The wound core of a battery cell must be kept off its metal can by an insulating cover, closed below and open at the top. Heights count from the core's underside.

- Core: 170.3 x 68.7 mm, standing on the cover's floor.
- Can: 171.7 x 69.9 mm inside. The covered core slides in and should keep about 0.5 mm free on each side.
- Above the core sits a polypropylene tray, also 170.3 x 68.7 mm with R3 corners. Its skirt runs from 189.7 to 195.7 mm. Join the cover to it.
- The lid's laser seam is at 196.5 mm. Keep the cover at least 2 mm away from it.
- Under the floor lies a polypropylene sheet with twelve channels, 5 mm wide, that bring in electrolyte. Their inner ends are centred at x = ±13, ±39 and ±65, y = ±24 mm. The liquid must pass into the core there.
- It stays in LiPF6 carbonate electrolyte.
- 1,000,000 a year.

Polypropylene film stands up to the electrolyte and heat welds to the tray and the sheet, which are the same plastic. It is 0.1 mm thick, cut and pierced on a steel-rule die and folded closed round the core.

The flaps lap by 12 mm on the two narrow sides. The covered core then measures 170.7 mm over the laps and 68.9 mm across, which leaves 0.5 mm a side in the can. The floor's corners are folded as gussets and not cut, so no metal is exposed there.

The film ends at 193.7 mm. It covers 4 mm of the tray's skirt, enough for a weld, and stays 2.8 mm below the lid's seam.

Twelve 3 mm holes in the floor sit over the inner ends of the channels. They are 2 mm narrower than the channels, so a small shift of the sheet doesn't close them.

The model, in CadQuery:

```python
"""Inner sleeve."""

import cadquery as cq

WIDTH, THICK, HEIGHT = 173.7, 71.7, 204.8
POLE_TOP = 5.4
FILM, FOLD_R = 0.1, 0.2
SEAM_Y, LAP = 7, 12  # the flaps lap on both narrow sides
CAN_W = WIDTH - 4 * FILM
CAN_T = THICK - 2 * FILM
WALL = 0.8  # drawn without ironing, so the floor is as thick as the walls
LID = 2
CAN_Z = POLE_TOP - HEIGHT + FILM
PLAY = 0.5
CORE_W, CORE_T, CORE_R = CAN_W - 2 * (WALL + PLAY + 2 * FILM), CAN_T - 2 * (WALL + PLAY + FILM), 3
TRAY_Z = -LID - 0.2
SKIRT_H = 6
SPACER = 0.5
WEEP_D, WEEP_PITCH, WEEP_Y = 3, 26, 24  # holes in the sleeve's floor, each over a channel of the spacer
WEEPS = [((k - 2.5) * WEEP_PITCH, y) for y in (-WEEP_Y, WEEP_Y) for k in range(6)]
CORE_Z = CAN_Z + WALL + SPACER + FILM
SLEEVE_H = TRAY_Z - SKIRT_H / 3 - CORE_Z  # ends clear of the lid's seam


def tub(w, t, h, r, edge_r, z=0):
    """A box that stands on z, with corners of radius r and a rounded lower edge."""
    return (
        cq.Workplane("XY", origin=(0, 0, z))
        .rect(w, t)
        .extrude(h - z)
        .edges("|Z")
        .fillet(r)
        .faces("<Z")
        .edges()
        .fillet(edge_r)
    )


def folded_film(w, t, h, r, edge_r):
    """A film folded up round a body, closed at the floor's corners; its flaps lap on the narrow sides."""
    # The gussets lie under the flaps and are drawn as one film with them
    flaps = cq.Workplane("XY", origin=(0, SEAM_Y, edge_r)).box(
        w + 4 * FILM, LAP, h - edge_r, centered=(True, False, False)
    )
    return (
        tub(w + 2 * FILM, t + 2 * FILM, h, r + FILM, edge_r + FILM, -FILM)
        .union(flaps)
        .cut(tub(w, t, h, r, edge_r))
    )


sleeve = (
    folded_film(CORE_W, CORE_T, SLEEVE_H, CORE_R, FOLD_R)
    .faces("<Z")
    .workplane(origin=(0, 0, 0))
    .pushPoints(WEEPS)
    .hole(WEEP_D)
)

result = sleeve
```
